- Body of a robot's wrist joint. It holds motor and reducer, and joins the previous link at its side.
- Datum: crossing of the joint's axis (z, up toward the lid) and the side port's axis (x).
- Reducer: 70 mm across, seats at z = -22, eight M3 on a 64 mm circle.
- Rotor bearing: 26 mm outside, above the reducer, with a wave spring under it.
- Stator: 50 mm across, z -12 to 2. A bearing shield seats at z = 8, three M3 at radius 29.5.
- Drive board at z = 29; its wires leave through the port.
- Port face at x = 47.35: takes a 66 mm spigot, 8.5 long, with six radial M3 and a 3 mm locating pin. A flat rubber ring round the port, 8.8 mm wide, covers screws and pin.
- The next link turns at z = -47.3.
- Peak torque 28 N m. IP54.
- 300 a year; no tool above €10,000.

A barrel crossing a port, with a wire passage between them, is a casting's shape. A die for die casting would exceed the tool limit, so it is sand cast in A356, then milled, drilled and painted.

The barrel is 76 mm across, which leaves 3 mm of wall round the reducer. All seats step along one axis, so they can be machined in line: 70 mm for the reducer, 26 mm for the bearing, 50 mm for the stator. Wires pass from the port round the stator's wall, which is 4 mm thick there and 13 mm round the rest of the barrel.

The rim is slanted. On the port's side it stands at 40.5 mm, clear of the port's 37 mm crown. Opposite it drops to 15 mm, so the drive board stands free there and its plugs can be reached.

At peak torque each reducer screw carries 28 / (8 x 0.032) = 109 N, and each port screw about 140 N in twist. The barrel stops 2.2 mm short of the next link, for a sliding seal.

The part in CadQuery (millimetres):

```python
"""Small housing."""

import math
import cadquery as cq

PITCH = {3: 0.5, 4: 0.7, 5: 0.8, 6: 1, 8: 1.25, 10: 1.5, 12: 1.75}
CLEAR = {3: 3.4, 4: 4.5, 5: 5.5, 6: 6.6, 8: 9, 10: 11, 12: 13}
LEAD_IN = 0.5
SEAM_GAP = 2.2
BAND = 1
LIP = 1.5

radius, wall, seam, port, port_r, rim, top = 38, 3.5, 47.3, 47.35, 37, (15, 40.5), 56
posts, post_r, band = (60, 180, 300), 29.5, 9
spigot_r, spigot, screw, seam_screws, seam_screw_z = 33, 8.5, 3, 6, 4.5
gear_r, gear_z, gear_ring, gear_circle, gear_screws, gear_screw_l = 35, -22, 14, 32, 8, 20
stator_r, stack, winding, seat, room = 25, (-12, 2), 2.5, 8, 21
bearing_r = 13


def polar(distance, angle):
    return distance * math.cos(math.radians(angle)), distance * math.sin(math.radians(angle))


def circle_of(count, distance):
    """Evenly spaced points, half a step off the x axis."""
    return [polar(distance, (k + 0.5) * 360 / count) for k in range(count)]


def outward(distance, angle, z):
    """A place on a cylinder, with its z pointing away from the axis."""
    return cq.Location((0, 0, 0), (0, 0, 1), angle) * cq.Location((distance, 0, z), (0, 1, 0), 90)


def turned(*points):
    """A round piece from the (radius, height) corners of its half section; a third number is the corner's chamfer."""
    broken = []
    for k, point in enumerate(points):
        here = cq.Vector(*point[:2])
        if len(point) > 2:
            for other in (points[k - 1], points[(k + 1) % len(points)]):
                corner = here + (cq.Vector(*other[:2]) - here).normalized() * point[2]
                broken.append((corner.x, corner.y))
        else:
            broken.append((here.x, here.y))
    return cq.Workplane("XZ").polyline(broken).close().revolve(360, (0, 0), (0, 1))


def tapped(body, plane, points, size, depth, run_out=3):
    """Blind threads, drilled some pitches deeper."""
    return (
        body.copyWorkplane(cq.Workplane(plane))
        .pushPoints(points).hole(size, depth)
        .pushPoints(points).hole(size - PITCH[size], depth + run_out * PITCH[size])
    )


def countersunk(size, depth):
    """The hole for an ISO 10642 screw whose head ends at the origin."""
    head, bore = 1.12 * size, CLEAR[size] / 2
    return turned((0, 1), (head + 1, 1), (bore, bore - head), (bore, -depth), (0, -depth))


def collar(body):
    """The female half of a seam: bore, seat of the flat ring, screw holes and the notch for the clocking pin."""
    # The side port's face, with z pointing out of it
    face = outward(port, 0, 0)
    ring_seat = port_r - BAND
    bore = turned((0, 1), (0, -spigot - 0.5), (spigot_r, -spigot - 0.5), (spigot_r, -LEAD_IN), (spigot_r + LEAD_IN + 1, 1))
    ring = turned((ring_seat, 1), (ring_seat, -band), (ring_seat + 8, -band), (ring_seat + 8, 1))
    body = body.cut(bore.val().moved(face)).cut(ring.val().moved(face))

    # The radial screws; their heads lie just under the flat ring
    hole = countersunk(screw, 5).val()
    for k in range(seam_screws):
        place = outward(ring_seat - 0.25, (k + 0.5) * 360 / seam_screws, -seam_screw_z)
        body = body.cut(hole.moved(face * place))

    depth = seam_screw_z + 2
    notch = cq.Workplane("XY", origin=((spigot_r + ring_seat) / 2, 0, -depth / 2)).box(7, 3.2, depth)
    return body.cut(notch.val().moved(face))


def port_cylinder(start, size):
    """A cylinder along the side port, from start to the port's face."""
    plane = cq.Plane(origin=(start, 0, 0), xDir=(0, 0, -1), normal=(1, 0, 0))
    return cq.Workplane(plane).cylinder(port - start, size, centered=(True, True, False))


def housing_outside(low, high):
    """Barrel and side port, blended."""
    return (
        cq.Workplane(cq.Plane(origin=(0, 0, low), xDir=(-1, 0, 0), normal=(0, 0, 1)))
        .cylinder(high - low, radius, centered=(True, True, False))
        .union(port_cylinder(0, port_r))
        .edges("%BSPLINE").fillet(2)
    )


def port_room():
    """The room in the side port round the motor's barrel, through which the wires reach the lid."""
    boss = gear_z + 4 * screw
    barrel = turned((0, -seam), (radius - 0.2, -seam), (radius - 0.2, boss, 2), (stator_r + 4, boss, 2),
                    (stator_r + 4, seat + 2), (0, seat + 2))
    return port_cylinder(room, spigot_r - 2).cut(barrel)


def housing_bore():
    """From the output up: gear seat, lip, front bearing seat, room for the winding, stator seat, room under the lid."""
    mouth, floor, bulkhead = SEAM_GAP - seam, gear_z + LIP, stack[0] - winding - 0.5
    return turned(
        (0, mouth), (gear_r + LEAD_IN, mouth), (gear_r, mouth + LEAD_IN), (gear_r, gear_z), (bearing_r - 2, gear_z),
        (bearing_r - 2, floor),
        (bearing_r, floor), (bearing_r, bulkhead, LEAD_IN), (stator_r - 1, bulkhead), (stator_r - 1, stack[0]), (stator_r, stack[0]),
        (stator_r, seat, LEAD_IN), (radius - wall, seat), (radius - wall, top), (0, top))


# The slanted joint between housing and lid
rim_plane = cq.Plane(origin=(0, 0, sum(rim) / 2), xDir=(2 * radius, 0, rim[1] - rim[0]), normal=(rim[0] - rim[1], 0, 2 * radius))
above_rim = cq.Workplane(rim_plane).box(200, 200, 100, centered=(True, True, False))

part = housing_outside(SEAM_GAP - seam, top).cut(above_rim).cut(housing_bore()).cut(port_room())
part = collar(part)

gear_face = cq.Plane(origin=(0, 0, gear_z), xDir=(1, 0, 0), normal=(0, 0, -1))
part = tapped(part, gear_face, circle_of(gear_screws, gear_circle), screw, gear_screw_l - gear_ring + 1.2)

post_face = cq.Plane(origin=(0, 0, seat), xDir=(1, 0, 0), normal=(0, 0, 1))
part = tapped(part, post_face, [polar(post_r, angle) for angle in posts], 3, 7)

result = part
```
